Coolant crosses a robot tool changer through a bought screw-in nipple, and this block joins that nipple to a hose on the tool half. Measured in mm from the rim seat and the block's face, the nipple's axis is 27.5 out; it has a flange 29 across and 4 thick, an M24 × 1.5 thread down to 16, an O-ring under the flange, and ends at 17. The hose comes from outside, radially, with a G3/8 fitting and may be snagged with 250 N; the rim gives a pocket 21.1 wide, 10.2 high and 11 deep, roof 15 down, with two M3 screws from the face 6.5 inside the seat and 6.4 either side of centre, and neighbours leave 46 of width. The yearly need is 200.

Flow has to turn from the nipple's axis to the hose's, so a chamber runs 13 mm past the nipple's end, to 30 mm deep. The hose port lies 23 mm down: its 9 mm passage then enters wholly below the nipple.

The flange sits in a 29.2 mm recess, flush with the face, and its floor is the O-ring's seat. The M24 thread goes on to 20 mm, so the flange seats before the thread runs out.

At 63 mm long, the block keeps about 10 mm between the G3/8 tap hole and the chamber. That length is also the lever of a snag at the port, and a fitting adds to it: 250 N × 63 mm bends the 21 × 10 mm tenon to about 49 MPa, well within 6061-T6. Block and tenon are milled from one piece and anodised.

CAD program (CadQuery, mm):

```python
"""Fluid nipple block."""

from math import radians, tan
import cadquery as cq


class Thread:
    def __init__(self, d, pitch, core):
        self.d, self.pitch, self.core = d, pitch, core


M3 = Thread(3, 0.5, 2.5)
M24_FINE = Thread(24, 1.5, 22.5)
G3_8 = Thread(16.66, 1.337, 15.25)
DRILL_ANGLE = 118
LEAD_IN = 0.5
TENON_W, TENON_H, TENON_L, TENON_R, TENON_Z = 21, 10, 10.5, 3, -20
TENON_SCREWS = [(-6.5, y) for y in (-6.4, 6.4)]
MODULE_W = 45
MODULE_H = 40
FLUID_L, FLUID_X, FLUID_FLANGE_D, FLUID_FLANGE_H, FLUID_TAP = 63, 27.5, 29, 4, 20
FLUID_ROOM_DEPTH = 30
FLUID_PORT_TAP = 12
FLUID_WAY_D = 9
NIPPLE_PORT_Z = -23


def point_of(d):
    return d / 2 / tan(radians(DRILL_ANGLE / 2))


def drilled_for(thread, depth):
    """How deep the tap drill goes for a blind thread."""
    return round(depth + max(1.5, 1.6 * thread.pitch), 1)


def tapped(thread, depth, origin):
    """The room of a blind thread that runs from origin along -x."""
    drilled = drilled_for(thread, depth)
    return (
        cq.Workplane("XZ", origin=origin)
        .polyline([
            (0, 0),
            (0, thread.d / 2),
            (-depth, thread.d / 2),
            (-depth, thread.core / 2),
            (-drilled, thread.core / 2),
            (-drilled - point_of(thread.core), 0),
        ])
        .close()
        .revolve(360, (0, 0), (1, 0))
    )


def block(length, height=MODULE_H, width=MODULE_W):
    """A module's block with the tenon that two screws draw up in its pocket."""
    tenon = (
        cq.Workplane("YZ", origin=(0, 0, TENON_Z))
        .rect(TENON_W, TENON_H)
        .extrude(-TENON_L)
        .edges("|X")
        .fillet(TENON_R)
        .faces("<X")
        .chamfer(LEAD_IN)
    )
    return (
        cq.Workplane("XY", origin=(0, 0, -height))
        .box(length, width, height, centered=(False, True, False))
        .union(tenon)
        .copyWorkplane(cq.Workplane("XY"))
        .pushPoints(TENON_SCREWS)
        .hole(M3.d, height)
    )


port_z = NIPPLE_PORT_Z

result = (
    block(FLUID_L)
    .copyWorkplane(cq.Workplane("XY"))
    .pushPoints([(FLUID_X, 0)])
    .cboreHole(M24_FINE.d, FLUID_FLANGE_D + 0.2, FLUID_FLANGE_H, FLUID_TAP)
    .pushPoints([(FLUID_X, 0)])
    .hole(M24_FINE.core, FLUID_ROOM_DEPTH)
    .cut(tapped(G3_8, FLUID_PORT_TAP, (FLUID_L, 0, port_z)))
    .copyWorkplane(cq.Workplane("YZ", origin=(FLUID_L, 0, port_z)))
    .pushPoints([(0, 0)])
    .hole(FLUID_WAY_D, FLUID_L - FLUID_X)
)
```
